Inside a drone's battery case two soft pouch cells lie flat above two circuit boards. They need something under them that spreads their weight and keeps the boards' metal away from the pouch.

Datum: the middle of the lower cell's face, which is 62 x 30 mm. The case offers twelve ribs, 1.1 mm wide, six along each long side. They stand 9 mm apart, the first 5.1 mm from the cells' tail end, and run from 11.5 mm off the centre line out to the walls at 15.2 mm. Screw heads on the boards come up to 1.3 mm below the cells. The ribs' tops lie 0.25 mm below the cells; foam over the cells gives a little, so there is room for 0.5 mm at most.

The cells weigh 58 g, and a bump may press them down with ten times that, 6 N. They run warm, up to 60 °C. One per battery: 100,000 yearly.

A pouch resting on 1.1 mm ribs would be dented by their edges, and its skin must never meet a screw head. So the piece has to be stiff, insulating and thin. Foam would sink in between the ribs; polycarbonate film doesn't, and it takes the cells' warmth.

At 0.25 mm it bridges the 9 mm steps between ribs and leaves about 1 mm between its underside and the screw heads. These stand in the open middle, 23 mm wide between the ribs' inner ends. There the film alone would sag too far: 6 N on 62 x 30 mm is 0.0032 N/mm², and 5 x 0.0032 x 23⁴ / (384 x 2350 x 0.25³ / 12) is nearly 4 mm. So the cells must span the middle themselves, and they do: the lower one is 8 mm thick, and even if it were as soft as rubber, at 3 N/mm², it would sag by about 0.1 mm. The film only insulates there. It measures 61 x 28.6 mm, just inside the cells' outline, so its edge can't catch on the case's walls at 15.2 mm. It still covers the ribs from their inner ends to 14.3 mm. The corners have a 2 mm radius, so that no sharp point faces the pouch.

Flat film with one outline is die-cut from self-adhesive sheet. It sticks to the ribs, and the cells are taped down on top of it.

CAD program (CadQuery, mm):

```python
"""Cell pad. A stiff film on the case's ribs: it bears the cells, and keeps the boards and their screws off them.

The middle of the lower cell's face lies at x = -58.1, y = 0, z = 0.25; the cells' tail end is toward -x.
"""

import cadquery as cq

CELL_PAD, CELL_PAD_T = [(-88.5, 14.3, 2), (-27.5, 14.3, 2)], 0.25

(x0, y, r), (x1, _, _) = CELL_PAD

result = (
    cq.Workplane("XY", origin=((x0 + x1) / 2, 0, 0))
    .rect(x1 - x0, 2 * y)
    .extrude(CELL_PAD_T)
    .edges("|Z")
    .fillet(r)
)
```
